Rotor plate that carries the swinging blades of a battery mower.

- Datum: the rotor's axis and the hub's seat.
- Hub above: a 34 mm pilot, and four M6 threads on a 52 mm circle, at 90°.
- Three blades hang under the plate, evenly spaced, on shouldered M8 bolts 122 mm from the axis, with lock nuts on top. Each blade is 36 mm wide, reaches 18 mm behind its pivot and weighs 53 g.
- The blade tips sweep a 370 mm circle and must stand well proud of the plate.
- Speed 3,000 rpm. Each blade pulls outward with 760 N. Motor torque is 1.75 N·m, 3.6 at peak.
- Long wet grass that wraps round anything it can catch, sand, and stones.
- 400 a year.

Arms would be lighter, but grass catches on them, so I use a plain round disc. It is laser-cut from 3 mm S235, which keeps it flat and needs no forming, and powder coated.

The diameter is 280 mm. That leaves 18 mm from pivot to edge, the same as the blade's half width, so the disc covers the blade's root while 45 mm of blade stands proud.

A blade's 760 N on an 8 mm bolt in 3 mm plate gives 32 MPa of bearing pressure. The 13.8 mm of metal outside the hole shears at 760 / (2 × 13.8 × 3) = 9 MPa. The disc's own spin adds about 13 MPa at the bore. All are low, which leaves room for knocks from stones.

The bore is 34.2 mm, close on the hub's pilot, because centring decides the balance. Powder of 0.06 to 0.1 mm a side would take up 0.12 to 0.2 mm of that 0.2 mm play, so the bore is plugged for coating and stays bare, as the program notes. A smear of grease at fitting keeps it from rusting onto the pilot. The screw holes are 6.6 mm, and the blade bolts get a tighter 8.4 mm so that the three pivots sit at equal radius.

CAD program (build123d, mm):

```python
"""Cutter disc; z = 0 is its underside, and the hub seats on the top face at z = 3."""

import math
from build123d import *

CLEAR = {3: 3.4, 4: 4.5, 5: 5.5, 6: 6.6, 8: 9, 10: 11, 12: 13.5}
BLADE_PIVOT_R = 122
BLADES = 3
DISC_D = 280
DISC_T = 3
DISC_PCD = 52
DISC_PILOT = 34


def polar(r, angle):
    return r * math.cos(math.radians(angle)), r * math.sin(math.radians(angle))


def circle_of(pcd, count, start=0):
    return [polar(pcd / 2, start + 360 * k / count) for k in range(count)]


def rods(points, d, z0, z1, plane=Plane.XY):
    """Round bars of diameter d from z0 to z1, square to the plane: bosses, or holes when subtracted."""
    return [Solid.make_cylinder(d / 2, z1 - z0, Plane(plane.from_local_coords((*p, z0)), z_dir=plane.z_dir)) for p in points]


def ring(bore, d, z0, z1):
    return rods([(0, 0)], d, z0, z1)[0] - rods([(0, 0)], bore, z0, z1)[0]


DISC_SCREWS = circle_of(DISC_PCD, 4, 45)

with BuildPart() as disc:
    add(ring(DISC_PILOT + 0.2, DISC_D, 0, DISC_T))  # plug the bore for powder coating: it stays bare, to fit the hub's pilot
    with Locations(*DISC_SCREWS):
        Hole(CLEAR[6] / 2)
    with PolarLocations(BLADE_PIVOT_R, BLADES):
        Hole(8.4 / 2)

result = disc.part
```
